Spring eyes on a small robot's wheel arms have to be gripped so that they resist twisting, since this grip keeps the loaded body from leaning over. Each eye is of 2.4 mm wire with a 5.4 mm bore and sits on a 5 mm steel tube, midway between a steel collar and a washer, both 9 mm across and 7.6 mm apart. One elastic piece goes under the eye and one over it. The tube takes the eye's sideways push; these pieces take only its tilt and twist, as the arm swings through up to 40°. A third of them merely guide a 1 mm wire rope in the same gap. They work at 0 to 40 °C in dust, and 54,000 are needed a year.

A plain ring does the job, and it fits either way up, which helps at 54,000 a year. I mould it in natural rubber of 75 Shore A: soft enough to let the eye tilt, hard enough to push back when the body leans. How much it holds has to be measured on a loaded robot.

With the wire in the middle, each side has (7.6 − 2.4) / 2 = 2.6 mm. The ring is 3 mm high, so the tightened stack squeezes it by 0.4 mm, or 13%. On the thin rope it stays loose, which does no harm there.

The outside is 9 mm, level with collar and washer, so that the rubber is backed over its whole width. The bore is 5 mm to sit on the tube. The outer edges are rounded by 0.4 mm.

The part in CadQuery (millimetres):

```python
"""Rubber mount. One lies under each eye and one over it. Drawn as moulded: a spring's eye stands in it by as much as it squeezes it."""

import cadquery as cq

MOUNT_D = 9
MOUNT_RING = 3  # each of the two rubber rings, 75 Shore A
MOUNT_TUBE = 5  # eyes and rope bear on this steel, not on rubber or thread
MOUNT_R = 0.4

result = (
    cq.Workplane("XY")
    .circle(MOUNT_D / 2)
    .extrude(MOUNT_RING)
    .edges("%CIRCLE")
    .fillet(MOUNT_R)
    .faces(">Z")
    .workplane(origin=(0, 0, 0))
    .hole(MOUNT_TUBE)
)
```
